Inside a spectrophotometer's hood, light may pass from the monochromator to the exit optics only through the slits of an upright block, and this part closes the space around that block. From the middle of the block's foot on the bench plate, the block reaches 33 mm to each side and 148 mm up, the hood's walls stand 105.5 mm away on one side and 41.5 mm on the other, and its roof, lowered on last, is 161.5 mm up; eight AWG26 wires must cross on the wide side, 65 mm out and 64 mm up. A shelf's foam edge ends against the plane of the block's front face, 82 to 85 mm up, and a filter wheel with its pin turns from 14.5 mm behind that plane; 1,000 a year, for 15 to 35 C.

Three gaps of different width have to be closed against a hood that comes down blind, so the wall is soft: black closed-cell foam, cut in one piece on a steel-rule die. It is 149 mm wide and 162.5 mm high, 1 mm more than the room at each wall and at the roof, so the hood wipes along it and presses it shut.

A notch 66 mm wide and 148 mm high fits the slit block, to which the foam is glued. This leaves strips 73.5 and 9.5 mm wide beside the block and a 14.5 mm bridge over it. The 12 mm thickness lets the wide strip stand by itself while the hood is fitted, and leaves 14.5 - 12 = 2.5 mm to the wheel's pin. With its front flush with the block, the foam gives the shelf's edge a flat face to meet. One 6.5 mm hole passes the wires. Left open round them, it leaks light: eight wires, each about 1.3 mm across its insulation, fill 8 x 1.33 = 10.6 mm2 of its 33.2 mm2 and leave 22.6 mm2 open. So once the wires are through, the hole is filled round and between them with black neutral-cure silicone, over the full 12 mm, and left to cure before the hood goes on.

The part in build123d (millimetres):

```python
"""Bulkhead. Black foam between the slit block and the hood, so that light leaves the monochromator only by the slits: x runs rearward, y up, z from the block's front face toward the filter wheel.
The middle of the block's foot lies at x = 637, y = 36."""

from build123d import *

CUT = Mode.SUBTRACT
UP = (Align.CENTER, Align.CENTER, Align.MIN)
BASE_TOP = 36
HOOD = (-146, 191, 530, 680)
HOOD_TOP = 199
HOOD_T = 1.5
AXIS_Y = 637
MOUNT_T = 10
RAIL_L = 66
BULKHEAD_T = 12
BULKHEAD_WIRES = (572, 100)
POST_T = 18
DOCK_T = 16
PAD_Z = 235
POST = {"collimator": (58, MOUNT_T, 178, 40), "relay": (36, MOUNT_T, 138, 24), "fold": (36, MOUNT_T, 191, 24), "lamp": (44, 8, 87, 30),
        "motor": (62, 8, 84, 30), "slit": (RAIL_L, 14, 184, 48), "latch": (34, POST_T, 172, 22), "dock": (30, DOCK_T, PAD_Z + 8, 18),
        "splitter": (40, MOUNT_T, 203, 24), "mirror": (48, MOUNT_T, 203, 32)}


def at(points, z=0, plane=Plane.XY, flip=False):
    """Places on a plane, looking along its normal or against it."""
    return [plane.location * Location((x, y, z), (180 * flip, 0, 0)) for x, y in points]


def block(x0, x1, y0, y1, z0, z1, mode=Mode.ADD):
    with Locations(((x0 + x1) / 2, (y0 + y1) / 2, (z0 + z1) / 2)):
        Box(abs(x1 - x0), abs(y1 - y0), abs(z1 - z0), mode=mode)


def disc(d, z0, z1, points=((0, 0),), mode=Mode.ADD):
    with Locations(*at(points, z0)):
        Cylinder(d / 2, z1 - z0, align=UP, mode=mode)


def hood_inside(gap=0):
    return [v + s * (HOOD_T + gap) for v, s in zip(HOOD, (1, -1, 1, -1))]


w, _, top, _ = POST["slit"]
with BuildPart() as wall:
    block(*hood_inside(-1)[2:], BASE_TOP, HOOD_TOP - HOOD_T + 1, 0, BULKHEAD_T)
    block(AXIS_Y - w / 2, AXIS_Y + w / 2, 0, top, 0, BULKHEAD_T, CUT)
    disc(6.5, 0, BULKHEAD_T, [BULKHEAD_WIRES], CUT)  # filled with black silicone once the wires are through

result = wall.part
```
